- Stops the piston and rod of an electric cylinder from turning while a ball screw drives them. Two work on opposite sides of the piston.
- Radii are from the rod's axis.
- Piston: 31.4 mm across, with a round-ended pocket 5.88 mm wide and 18.1 mm long, floor at radius 11 mm.
- Barrel: aluminium, bore 32 mm, with a keyway 6 mm wide whose floor is at radius 18.5 mm.
- The rod may turn by 0.25 degrees at most either way, wear included.
- Torque on the piston: 0.62 N m at peak, shared by both.
- Travel: 90 mm, 20 double strokes a minute, 16 hours a day, at up to 0.5 m/s. Greased once, at assembly.
- Required: 2,000 a year.

The width decides how far the rod can turn. At 5.94 mm in a 6 mm keyway there is 0.03 mm of play a side, and 0.03 / 18 rad is 0.1 degree. The limit of 0.25 degrees corresponds to 0.08 mm, so about 0.05 mm is left for wear.

The key slides 20 x 0.18 x 960 = 3,500 m a day against aluminium with one greasing. Acetal slides well there and spares the barrel.

It is 7 mm high and reaches radius 18 mm, 0.5 mm short of the keyway's floor, so only its flanks guide. Each key takes 0.62 / (2 x 0.017) = 18 N. On a straight flank of 12 x 2.3 mm that is 0.7 N/mm².

Wear is the weak spot. Dry acetal loses roughly 0.000001 mm³ per N m even on smooth steel. At peak torque all the way that is 0.000001 x 0.7 x 3,500 = 0.0025 mm a day, and the 0.05 mm is gone in 20 days. The life therefore hangs on the one greasing, and I can't name it yet: before the keys are made in number, a greased cylinder must run at this duty while the rod's play is measured.

The same width is 0.06 mm more than the pocket's, so the key presses in without a step. Its ends are round like the pocket's, and its length is 18 mm.

I mill it from strip to hold the width; a mould would not pay for 2,000 a year.

The part in OpenSCAD (millimetres):

```openscad
// Guide key. z = 0 is the pocket's floor, at radius 11 mm; y runs along the rod.

$fn = 96;

KEYWAY_W = 6;
GUIDE_W = KEYWAY_W - 0.06;
GUIDE_L = 18;
GUIDE_H = 7;

// Round-ended slot along y.
module slot(w, length) {
    hull()
        for (y = [-1, 1])
            translate([0, y * (length - w) / 2])
                circle(d = w);
}

linear_extrude(GUIDE_H)
    slot(GUIDE_W, GUIDE_L);
```
